Cover the top of a round UV lamp column. Lamp holders, wiring and hot tube ends stand there, and staff lift the cover off to change lamps.

Datum: column axis, and the flat steel support on which the cover lies; heights down from it.
- Support: M5 screws at radius 122 mm, at −75°, 45° and 165°. Flat to radius 142 mm.
- On top: a neck with an 80 × 30 mm foot, drawn down by M5 screws at x ±26. Its load passes straight into the support.
- Cable bush: 15 mm across on the axis, standing 3 mm above the support.
- To be hidden: a plate of radius 145 mm, 42 to 45 mm down, and the tubes' ends to at least 65 mm.
- Shade no more than 40 mm of tube below that plate.
- Fan air leaves under the edge.
- The lamps' ballasts run on 220 V. The support is earthed; cover and neck take their earth from it, through bare metal faces.
- Wiped daily. Keep it light: it sits 1.2 m up. 200 a year.

It is a round cup, and spinning makes one over a single form with no seam to clean. Aluminium 5052, 1.5 mm thick, weighs about 0.6 kg; the same in steel would be 1.6 kg, at the worst height for stability. The neck's load goes through the sheet into the support, so the sheet is only clamped.

The outside radius is 148 mm. That leaves 1.5 mm around the 145 mm plate inside. The cup is 78 mm high, so its edge hangs 76.5 mm below the support: past the 65 mm asked, and shading 31.5 mm of tube. The bottom is open, which lets the air out and turns drips away.

A 4.5 mm radius joins top and wall and still lies flat over the support. An 18 mm centre hole clears the cable bush. Five 5.5 mm holes, drilled in a jig, take the screws. It is powder coated, except where it is clamped: the whole flat of the underside is masked, and on top 82 × 32 mm, which is 1 mm more than the neck's foot all round. Smaller patches would lie sunk in the coat, out of reach of the stiff foot and support. The bare metal earths cover and neck through the support, and a bead of silicone round the foot covers the edge that shows.

The model, in build123d:

```python
"""Cap. z = 0 is its top face; the support that it lies on is at z = -1.5."""

import math
from build123d import *

CLEAR = {3: 3.4, 4: 4.5, 5: 5.5, 6: 6.6, 8: 9, 10: 11}  # clearance holes by thread
THIN = 1.5


def polar(radius, angle):
    return radius * math.cos(math.radians(angle)), radius * math.sin(math.radians(angle))


def pair(x, y):
    return [(-x, y), (x, y)]


SPUN_EDGE = 4.5
LAMP_ANGLES = [-105 + 60 * k for k in range(6)]
RIB_ANGLES = [a + 30 for a in LAMP_ANGLES]
TIE_R = 122
CAP_POSTS = [polar(TIE_R, a) for a in RIB_ANGLES[::2]]
CAP_R = 148
CAP_H = 78
NECK_WAY = 18
NECK_SCREWS = pair(26, 0)


def rounded(corners):
    """A face from corners (x, y) or (x, y, radius)."""
    bends = []
    for before, corner, after in zip(corners[-1:] + corners[:-1], corners, corners[1:] + corners[:1]):
        at, radius = Vector(*corner[:2]), (*corner, 0)[2]
        back, on = ((Vector(*p[:2]) - at).normalized() for p in (before, after))
        half = math.radians(back.get_angle(on)) / 2
        leg = radius / math.tan(half)
        bends.append((at + back * leg, at + (back + on).normalized() * (radius / math.sin(half) - radius), at + on * leg))
    edges = []
    for (start, middle, end), following in zip(bends, bends[1:] + bends[:1]):
        if (end - start).length > 1e-6:
            edges.append(Edge.make_three_point_arc(start, middle, end))
        if (following[0] - end).length > 1e-6:
            edges.append(Edge.make_line(end, following[0]))
    return Face(Wire(edges))


def spun(radius, hole, height, t):
    """A spun cup with its flat face under z = 0."""
    with BuildPart() as cup:
        with BuildSketch(Plane.XZ):
            add(rounded([(hole, 0), (radius, 0, SPUN_EDGE), (radius, -height), (radius - t, -height), (radius - t, -t, SPUN_EDGE - t), (hole, -t)]))
        revolve(axis=Axis.Z)
    return cup.part


with BuildPart() as cap:
    add(spun(CAP_R, NECK_WAY / 2, CAP_H, THIN))
    with Locations(*CAP_POSTS, *NECK_SCREWS):
        Hole(CLEAR[5] / 2)

result = cap.part
```
